If an axis of a laser cutter overruns, its carriage plate must hit a rubber buffer before anything else, and this part holds that buffer beyond each end of three guide rails, 1,800 a year. Measured from the rail's end and from the surface it is screwed to, there are two M4 threads on the rail's centre line, 7 and 31 mm out, in a seat at least 25 mm wide; the buffer is 20 mm in diameter with an M6 x 10 stud, and must sit 32 mm up with its back 13 mm out, so that it meets the plate and spares the bearing block's end caps. A gantry arriving at 500 mm/s under full drive pushes on one buffer with an estimated 830 N, still to be tested.

The blow lands 32 mm above the seat, so this is a short cantilever on a broad foot. It is milled in one piece from 6061-T6, an inverted T with no joint at the corner where the bending is greatest.

The upright is 12 mm thick and 20 mm wide. Where it leaves the 10 mm foot, the stress is 830 × 22 / 480 = 38 MPa, far below the alloy's yield. Its M6 thread runs right through, and takes the whole 10 mm stud.

The foot is 36 mm long, with a 4.5 mm hole 12 mm to each side of the upright's middle. That leaves room for the screw heads, and 1 mm between foot and rail. When the stop is pushed outward it tips about its outer edge, and the screw nearer the rail holds it on a 30 mm arm: 830 × 32 / 30 = 885 N, which an M4 carries.

The part is symmetrical, so one shape serves every rail end.

The part in build123d (millimetres):

```python
"""End stop."""

from functools import cache
from build123d import *

RIGHT = (1, 0, 0)
BACK = (0, 1, 0)
UP = (0, 0, 1)
CENTRE = [(0, 0)]
BLOCK_H = 28
BUFFER_UP = BLOCK_H + 4
END_STOP_L, END_STOP_W, END_STOP_H, END_STOP_T, END_STOP_FOOT, END_STOP_SCREWS = 36, 20, 40, 12, 10, [(-12, 0), (12, 0)]


def discs(diameter, spots=CENTRE, bore=0):
    with BuildSketch() as sketch:
        with Locations(*spots):
            Circle(diameter / 2)
            if bore:
                Circle(bore / 2, mode=Mode.SUBTRACT)
    return sketch.sketch


def rects(width, height, spots=CENTRE, radius=0):
    with BuildSketch() as sketch:
        with Locations(*spots):
            if radius:
                RectangleRounded(width, height, radius)
            else:
                Rectangle(width, height)
    return sketch.sketch


def pad(sketch, start, end, axis="Z", mode=Mode.ADD):
    """Extrudes a sketch from start to end. Its coordinates are x, y along Z; y, z along X; x, z along Y."""
    plane, way = {"X": (Plane.YZ.offset(start), RIGHT), "Y": (Plane.XZ.offset(-start), BACK), "Z": (Plane.XY.offset(start), UP)}[axis]
    extrude(plane * sketch, amount=end - start, dir=way, mode=mode)


def cut(sketch, start, end, axis="Z"):
    pad(sketch, start, end, axis, Mode.SUBTRACT)


@cache
def make_end_stop():
    """Stands beyond a rail's end on two screws of its own, and carries a buffer.

    Its origin lies on the seat under the upright's middle, 19 mm out from the rail's end."""
    with BuildPart() as part:
        pad(rects(END_STOP_L, END_STOP_W, radius=2), 0, END_STOP_FOOT)
        pad(rects(END_STOP_T, END_STOP_W), END_STOP_FOOT, END_STOP_H)
        cut(discs(4.5, END_STOP_SCREWS), 0, END_STOP_FOOT)
        cut(discs(6, [(0, BUFFER_UP)]), -END_STOP_T / 2, END_STOP_T / 2, "X")  # M6
    return part.part


result = make_end_stop()
```
